Please design the cup that catches bad dies. A bond head carries the die over it and lets go; an operator lifts the cup out and empties it by hand, without tools.

Take the top of the work deck and the centre of the cup's hole as datum. The hole is 16 mm across and goes through the 20 mm deck. The nozzle releases the die over the hole's centre, and at its lowest it is 40 mm above the deck. When the conveyor is opened wide, a rail slides over the front of the cup's place with its underside at 34 mm, and comes to 16 mm from the hole's centre. Dies are 10 to 20 mm square, weigh a gram or so and may arrive at any angle.

The cup carries no load, and nothing touches it in operation. The room is clean and dry. Each machine has two, so make it 120 a year.

A 20 mm die measures 28 mm across its corners. The 46 mm bore leaves about 9 mm all round it, so a die that turns or drifts as it leaves the nozzle still falls inside. With the conveyor opened wide, the rail leaves only about 2 mm in front of the die's corner. Its back is upright and stands higher than the lowered nozzle, so a die that drifts against it slides down into the cup.

Height is set by the conveyor rail, which passes 34 mm above the deck. The cup stands 30 mm high and clears it by 4 mm. That leaves 26 mm of depth over a 4 mm floor.

A spigot under the floor, 15.8 mm across and 3 long, drops into the 16 mm hole. It keeps the cup in place under the nozzle, and the 0.2 mm of play lets it lift straight out while the rail is clear of it. With the conveyor opened wide, the rail covers the front 9 mm of the cup, and the cup can rise only 4 mm. A spigot 6 mm long would then still be 2 mm deep in its hole; at 3 mm it rises out of the hole with 1 mm to spare, and the cup slides back from under the rail. A 1 mm chamfer helps it find the hole. With no load on it, the cup needs no screw.

The cup is round about one axis, so it is turned from 6061 bar: bored first, then held in a collet for the spigot. At 120 a year that needs no tooling. The wall is 2 mm.

The part in FreeCAD (millimetres):

```python
"""Reject cup."""

import FreeCAD as App
import Part
from FreeCAD import Vector

REJECT_CUP = (50, 30, 2, 3)  # diameter, height, wall, spigot: it leaves its hole within the 4 under the rail
LINE_HOLE = 16


def turned(profile):
    """A section of (radius, z) revolved about z."""
    points = [Vector(x, 0, z) for x, z in profile]
    face = Part.Face(Part.makePolygon(points + points[:1]))
    return face.revolve(Vector(0, 0, 0), Vector(0, 0, 1), 360)


(d, high, wall, spigot), r = REJECT_CUP, LINE_HOLE / 2 - 0.1
part = turned([(0, -spigot), (r - 1, -spigot), (r, 1 - spigot), (r, 0), (d / 2, 0), (d / 2, high), (d / 2 - wall, high), (d / 2 - wall, 2 * wall), (0, 2 * wall)])

result = part
Part.show(result)
```
